A mower's battery sits in a bay that opens downward, and its cover must keep out splashes after being opened many times by the owner. From the middle of the opening, which is 72 mm long and 143 mm wide with 3.5 mm corners, the cover's four screws stand at 11.5 mm forward, ±84 mm sideways, and 26.5 mm back, ±82 mm sideways. Round each screw the cover has an 8 mm boss that bears on the chassis and sets a gap of 1.4 mm between the faces. The cover's front edge lies only 4.5 mm beyond the opening. Per year, 20,000 are needed.

Two moulded faces, held 1.4 mm apart by hard bosses, need a soft seal that asks little force of four small screws. Closed-cell EPDM foam, 2 mm thick, is squeezed by 30% there and does not soak up water. It is cut from sheet with a steel-rule die, which is cheap and suits a flat shape.

The frame is 4.8 mm wide and starts 0.5 mm inside the opening's edge, so it just fits the 4.5 mm in front. Its outer corners have an 8 mm radius.

Four ears reach out to the screws. Each has a 7.4 mm hole that is pushed over a boss, so the gasket can't slide into the bay while it lies on the cover. The hole is 0.6 mm tight, so that the foam grips the boss. A hole of 8.2 mm would slip on more easily, but it would be 0.2 mm loose on a boss only 1.4 mm high, and the gasket could drop off when the owner turns the cover over. About 3.6 mm of foam is left beside each hole, so that an ear does not tear in handling.

CAD program (FreeCAD, mm):

```python
"""Battery gasket. x points forward; the middle of the bay's opening is at x = -67.5, y = 0."""

import math
import FreeCAD as App
import Part
from FreeCAD import Vector

FOAM_T = 2
BAY = (-103, -32, 71)
BAY_SCREWS = [(-56, 84), (-94, 82)]


def both(points):
    """Each point on the left and on the right."""
    return [(p[0], side * p[1], *p[2:]) for p in points for side in (1, -1)]


def rounded_plate(x, y, length, width, radius):
    """A plate of the foam's thickness, centred on x, y, with rounded corners."""
    plate = Part.makeBox(length, width, FOAM_T, Vector(x - length / 2, y - width / 2, 0))
    corners = [e for e in plate.Edges if abs(e.CenterOfMass.z - FOAM_T / 2) < 1e-6]
    return plate.makeFillet(radius, corners)


def frame_gasket(x0, x1, half, ears=()):
    """Closed-cell EPDM foam, squeezed by 30%."""
    middle = (x0 + x1) / 2
    gasket = rounded_plate(middle, 0, x1 - x0 + 9.6, 2 * half + 9.6, 8)
    gasket = gasket.cut(rounded_plate(middle, 0, x1 - x0, 2 * half, 5))
    for x, y in ears:
        ear_y = math.copysign((abs(y) + half + 8.4) / 2, y)
        gasket = gasket.fuse(rounded_plate(x, ear_y, 14.6, abs(y) - half + 6.4, 3))
        # 0.6 tight on the cover's 8 mm boss
        gasket = gasket.cut(Part.makeCylinder(3.7, FOAM_T, Vector(x, y, 0)))
    return gasket.removeSplitter()


result = frame_gasket(*BAY, both(BAY_SCREWS))
Part.show(result)
```
